- Houses the air controls of one dispensing station, on the outside of a column.
- Datum: x outward from the column's face, y from the machine's front edge, z from the bench.
- Column face: y 452 to 556. M4 posts at (y 470, z 323) and (544, 476) carry the housing and a separate side lid.
- Solenoid valve on the column side: M3 at y 511 and 529, z 415. Cable and air bush of 18 mm at y 524, z 335.
- To the front, for the operator: 40 mm gauge, M12 needle valve, M30 regulator with a 38 mm square body.
- On top: three M12 tube unions, nuts 14 mm across flats, and one spare place.
- The machine may reach 120 mm beyond the column.
- One of this hand per machine, 120 a year.

Fittings go in from three sides and must be reached later, so I make an open box whose whole outer side is closed by the lid. A flat blank of 1.5 mm DC01 is laser cut and gets four bends, with no welding, then powder coat.

It is 100 mm wide, just within the column's 104 mm, 200 mm high and 76.5 mm deep without the lid. The gauge, with a nut 44 mm across flats, sets the depth, together with room for a hand and tubes beside it.

The front holes stand in one column at mid-depth: gauge at z 462, needle valve at 411, regulator at 354. So the gauge is read above the hand that turns the regulator. The four top holes are 12.2 mm, spaced 40 x 34 mm to leave room for a spanner.

The back has clearance holes for the posts and the solenoid's screws, which pass through into the column. The thin sheet therefore carries no thread.

The part in CadQuery (millimetres):

```python
"""Air box right."""

import cadquery as cq

CLEAR = {3: 3.4, 4: 4.5, 5: 5.5, 6: 6.6}
BOX_W, BOX_Y, BOX_Z, BOX_T = 78, (455, 555), (313, 513), 1.5
GAUGE_Z, SUCK_BACK_Z, REGULATOR_Z = 462, 411, 354
BOX_PORTS = [(59, 483), (59, 517), (19, 483), (19, 517)]
BOX_POSTS, BOX_WAY = [(470, 323), (544, 476)], (524, 335, 18)
SOLENOID_AT, SOLENOID_SCREWS = (520, 415), 18


def slab(x, y, z):
    return cq.Workplane("XY", origin=(x[0], y[0], z[0])).box(
        x[1] - x[0], y[1] - y[0], z[1] - z[0], centered=False
    )


SOLENOID_HOLES = [(SOLENOID_AT[0] + y, SOLENOID_AT[1]) for y in (-SOLENOID_SCREWS / 2, SOLENOID_SCREWS / 2)]

(y0, y1), (z0, z1), t = BOX_Y, BOX_Z, BOX_T
rim, zone = BOX_W - t, 2 * t
inner_y, inner_z = (y0 + t, y1 - t), (z0 + t, z1 - t)
bend_y, bend_z = (y0 + zone, y1 - zone), (z0 + zone, z1 - zone)

# Bent sheet: back panel with front and rear walls
box = (
    slab((0, rim), BOX_Y, bend_z).edges("|Z and <X").fillet(2 * t)
    .cut(slab((t, rim), inner_y, bend_z).edges("|Z and <X").fillet(t))
)

# Bent sheet: back panel with top and bottom walls
box = box.union(
    slab((0, rim), bend_y, BOX_Z).edges("|Y and <X").fillet(2 * t)
    .cut(slab((t, rim), bend_y, inner_z).edges("|Y and <X").fillet(t))
)

for y in (y0, y1 - t):  # front and back close over top and bottom
    box = box.union(slab((zone + t, rim), (y, y + t), BOX_Z))
for z in (z0, z1 - t):
    box = box.union(slab((zone + t, rim), (y0 + t + 0.3, y1 - t - 0.3), (z, z + t)))

# Front panel openings
for z, d in ((GAUGE_Z, 40.5), (SUCK_BACK_Z, 12.5), (REGULATOR_Z, 30.5)):
    box = box.cut(cq.Workplane("XZ", origin=(0, y0, 0)).center(BOX_W / 2, z).circle(d / 2).extrude(-t))

# Ports in the top
box = box.cut(cq.Workplane("XY", origin=(0, 0, z1)).pushPoints(BOX_PORTS).circle(12.2 / 2).extrude(-t))

# Posts, solenoid screws and cable way in the back panel
for points, d in (
    (BOX_POSTS, CLEAR[4]),
    (SOLENOID_HOLES, CLEAR[3]),
    ([BOX_WAY[:2]], BOX_WAY[2] + 1),
):
    box = box.cut(cq.Workplane("YZ").pushPoints(points).circle(d / 2).extrude(t))

result = box
```
